- A pair of these holds a sensor shoe's carrier on its arm, and must let go before a caught shoe damages the crawler.
- Datum: z = 0 on the carrier's top.
- Carrier: 15 mm thick, 6.6 mm holes at x = ±21.
- Arm below it: aluminium, M6 threads 13 mm deep.
- A shoe caught along the pipe tips the carrier over the arm's edge, 18 mm from the bolts. The push acts 106 to 136 mm above the joint, 121 mm in normal work.
- The tracks can push with 1.5 kN. The pair must part below that, at every height.
- The shoe comes down to 17 mm above the carrier.
- Wet pipe; replaced in the field with a hand tool.
- 24 a year, plus samples.

The bolt is a fuse, so its breaking load is the design. For release at 1.2 kN in normal work, each of the two must part at 1.2 kN x 121 / (2 x 18) = 4 kN.

Free-cutting brass turns to an exact neck, does not rust, and breaks near 390 MPa. In the wet it does corrode the arm's aluminium thread, which can seize the stub, so each bolt goes in with low-strength thread locker to keep the water out. A 3.6 mm neck has 10.2 mm², which gives 4 kN. At the lowest push height the pair parts at 1.35 kN, still below 1.5. Bar strength varies, so one bolt of each bar is pulled to breaking. If it holds more than 1.5 kN x 106 / (2 x 18) = 4.4 kN, the bar is not used.

The neck is 4 mm long and lies inside the carrier's hole, 1 mm above the joint. The stub left in the arm therefore stands proud and can be gripped. M6 enters the arm by 11 mm.

The head is 10 mm wide, 4 mm high and slotted. Tightening to 2 N m preloads the neck with about 1.7 kN, well short of breaking.

The model, in CadQuery:

```python
"""Break bolt."""

import cadquery as cq

CARRIER_T = 15
BREAK_NECK = 3.6
BREAK_THREAD = 11


def make_break_bolt():
    """Its neck parts at 4 kN; it is tightened to 2 N m, and its head bears on z = 0.

    A shoe that catches along the pipe pries its carrier over the arm's edge, on levers of 121 and 18 mm. Both bolts break at 1.2 kN,
    short of the tracks' 1.5 kN, and the shoe comes out of the main on its lanyard."""
    r, neck, end = BREAK_NECK / 2, 1 - CARRIER_T, -CARRIER_T - BREAK_THREAD
    bolt = (
        cq.Workplane("XZ")
        .polyline([(0, end), (2.3, end), (3, end + 0.7), (3, neck), (r, neck), (r, neck + 4), (3, neck + 4), (3, 0), (5, 0), (5, 3.5), (4.5, 4), (0, 4)])
        .close()
        .revolve(360, (0, 0, 0), (0, 1, 0))
    )
    slot = cq.Workplane("XY", origin=(0, 0, 4)).rect(12, 1.6).extrude(-1.6)
    return bolt.cut(slot)


result = make_break_bolt()
```
